This plate closes one end of a robot's rocking rear axle and carries a wheel gearbox; the yearly need is 120. All positions are from the wheel axis. The gearbox has a 110 mm spigot and a flange with six M6 clearance holes on a 128 mm circle. It bears on the plate's outer face, which is 294 mm from the axle's lengthwise pivot; the pivot is 23 mm higher. Inboard, the plate closes a steel channel 210 mm wide, from 82 below to 73 above. The wheel load is up to 2.4 kN, about 100 mm outboard. At 3° of rock the plate must stop against two frame rails, whose undersides are 193 above when level and which span 110 to 150 fore and aft. A 60 × 60 × 10 mm buffer pad, centred 80 aft, sits flush with the top edge and takes 3.4 kN. Nothing may hang lower than 92.

The rock angle fixes the height. At 3° the outer face rises by 294 × sin 3° = 15.4 mm. Working back from the rails gives a top edge 177.8 mm above the wheel axis. The head is 270 mm wide, so it reaches 25 mm under each rail. Below, 222 mm leaves 6 mm beside the channel for the weld.

The wheel's 240 N m pulls the worst flange screw with about 1.25 kN: 240 / (3 × 0.064). A 12 mm plate gives M6 a thread two diameters long, so no nuts are needed inside the axle.

S235 is laser cut and tapped, and it welds well. Only the 110.15 mm gearbox seat is finished on the mill. A 61 mm wide notch, 10 mm deep, takes the pad. The 150 × 55 mm window below saves weight and ends short of the pad's centre, so solid plate stands under the middle of the load.

The model, in CadQuery:

```python
"""Rear axle plate."""

import math
import cadquery as cq

FRAME_Z = 320
WHEEL_R = 127
BOX_X, BOX_Y, BOX_Z, AXLE_PLATE_T = 105, 282, (45, 200), 12
PIVOT_Z = 150
ROCK = 3
BUFFER_X = 80
BUFFER_PAD = (60, 10)


def rear_plate_top():
    """The plate's head meets the cross rails at each end of the axle's rocking."""
    outside, rock = BOX_Y + AXLE_PLATE_T, math.radians(ROCK)
    return round(PIVOT_Z + (FRAME_Z - PIVOT_Z - outside * math.sin(rock)) / math.cos(rock), 1)


left = -135
right = 135
top = rear_plate_top()
notch = True

side, low, neck = BOX_X + 6, BOX_Z[0] - 5 - WHEEL_R, BOX_Z[1] + 10 - WHEEL_R
top -= WHEEL_R

part = (
    cq.Workplane("XZ")
    .polyline([
        (-side, low), (side, low), (side, neck), (right, top - 25),
        (right, top), (left, top), (left, top - 25), (-side, neck),
    ])
    .close()
    .extrude(AXLE_PLATE_T / 2, both=True)
)
part = part.edges("|Y").filter(lambda e: abs(e.Center().z - low) < 0.01).fillet(12)
part = part.edges("|Y").filter(lambda e: abs(e.Center().z - neck) < 0.01).fillet(20)
part = part.edges("|Y").filter(lambda e: abs(e.Center().z - (top - 25)) < 0.01).fillet(10)

# Axle bore and wheel flange holes
bore = cq.Workplane("XZ").circle(110.15 / 2).extrude(AXLE_PLATE_T, both=True)
flange_holes = (
    cq.Workplane("XZ")
    .polarArray(128 / 2, 0, 360, 6)
    .circle(6 / 2)
    .extrude(AXLE_PLATE_T, both=True)
)
part = part.cut(bore).cut(flange_holes)

# Window below the head
window = (
    cq.Workplane("XZ")
    .center(0, (95 + top - 28) / 2)
    .rect(150, top - 28 - 95)
    .extrude(AXLE_PLATE_T, both=True)
    .edges("|Y")
    .fillet(15)
)
part = part.cut(window)

if notch:
    half = BUFFER_PAD[0] / 2 + 0.5
    part = part.cut(
        cq.Workplane("XZ")
        .center(BUFFER_X, top - BUFFER_PAD[1] / 2)
        .rect(2 * half, BUFFER_PAD[1])
        .extrude(AXLE_PLATE_T, both=True)
    )

result = part
```
